- Anchors one end of a toothed belt on a plywood plate in a small 3D printer, and sets its tension.
- Datum: centre of a 9.3 mm hole through the plate, seen from outside; x right, y up.
- Belt: GT2, 6 mm wide, width along x, 0.62 mm band with 0.7 mm teeth. It comes out through the hole, turns back and returns through it. The tail is pulled taut by hand from inside.
- The hole is free for this part to a depth of 7 mm; a collar on the belt fills the rest.
- A 2.1 mm pilot hole for a tapping screw lies at x 11.7, y 11.7.
- Tension: 10 N, adjustable with a key after the tail is locked. Stall pull: 27 N.
- Needed: 40 a year.

The tail can only be locked at a whole tooth, so the anchor itself must take up the rest. It is a 7 mm thick lever, held by its screw at the far end. A set screw 10 mm from the belt pushes it off the plate. At 27 N the set screw carries 27 × 16.5 / 6.5 = 69 N, too much for its point on plywood, so a recess underneath takes a 7 mm brass pad.

The belt loops round a 3.2 mm bar across a window 6.5 mm wide. At stall the bar sees 27 × 6.5 / 8 over a section modulus of 3.2 mm³, about 7 MPa. A 3 mm throat lets both strands slide past each other tooth on tooth, 2.64 mm thick, while the tail is pulled.

A spigot 8.9 mm across and 6 mm long keeps the lever centred in the hole. It is printed solid in PETG on its outer face, so that lever and bar lie along the layers.

The model, in FreeCAD:

```python
"""Belt lever right."""

import math
import FreeCAD as App
import Part
from FreeCAD import Vector

LEAD_IN = 0.5
M3_CLEAR = 3.4
LEVER_T, LEVER_R, LEVER_END_R, LEVER_ANGLE = 7, 9, 4.5, 45
LEVER_JACK, LEVER_SCREW, JACK_PILOT = 10, 16.5, 2.6
PAD_ROOM = (7.4, 1.8)
LEVER_WINDOW, LEVER_BAR_D, LEVER_BAR_Z = (6.5, 7.5), 3.2, 4.2
THROAT = 3
SPIGOT_D = 8.9
SPIGOT_L = 6
hand = 1

angle = 90 - hand * LEVER_ANGLE
taper = math.degrees(math.asin((LEVER_R - LEVER_END_R) / LEVER_SCREW))
turn = App.Rotation(Vector(0, 0, 1), angle)
along = turn.multVec(Vector(1, 0, 0))
end = along * LEVER_SCREW
jack = along * LEVER_JACK
sides = [App.Rotation(Vector(0, 0, 1), angle + s * (90 - taper)).multVec(Vector(1, 0, 0)) for s in (-1, 1)]
w, h = LEVER_WINDOW

a, b = sides[0] * LEVER_R, end + sides[0] * LEVER_END_R
c, d = end + sides[1] * LEVER_END_R, sides[1] * LEVER_R
outline = Part.Wire([
    Part.LineSegment(a, b).toShape(),
    Part.Arc(b, end + along * LEVER_END_R, c).toShape(),
    Part.LineSegment(c, d).toShape(),
    Part.Arc(d, along * -LEVER_R, a).toShape(),
])
lever = Part.Face(outline).extrude(Vector(0, 0, LEVER_T))
lever = lever.makeChamfer(LEAD_IN, [e for e in lever.Edges if e.CenterOfMass.z > LEVER_T - 0.01])

spigot = Part.makeCylinder(SPIGOT_D / 2, SPIGOT_L, Vector(0, 0, -SPIGOT_L))
spigot = spigot.makeChamfer(0.3, [e for e in spigot.Edges if e.CenterOfMass.z < -SPIGOT_L + 0.01])
lever = lever.fuse(spigot).removeSplitter()

points = [(-THROAT / 2, -SPIGOT_L), (THROAT / 2, -SPIGOT_L), (THROAT / 2, -0.5), (h / 2, LEVER_BAR_Z - 1), (h / 2, LEVER_T), (-h / 2, LEVER_T), (-h / 2, LEVER_BAR_Z - 1), (-THROAT / 2, -0.5)]
profile = Part.makePolygon([Vector(-w / 2, y, z) for y, z in points + points[:1]])
window = Part.Face(profile).extrude(Vector(w, 0, 0))
bar = Part.makeCylinder(LEVER_BAR_D / 2, w + 2, Vector(-w / 2 - 1, 0, LEVER_BAR_Z), Vector(1, 0, 0))
lever = lever.cut(window.cut(bar))

below = Vector(0, 0, -1)
lever = lever.cut(Part.makeCylinder(M3_CLEAR / 2, LEVER_T + 2, end + below))
# the jack screw forms its thread here, and sets the belt to 10 N
lever = lever.cut(Part.makeCylinder(JACK_PILOT / 2, LEVER_T + 2, jack + below))
lever = lever.cut(Part.makeCylinder(PAD_ROOM[0] / 2, PAD_ROOM[1], jack))

result = lever.removeSplitter()
Part.show(result)
```
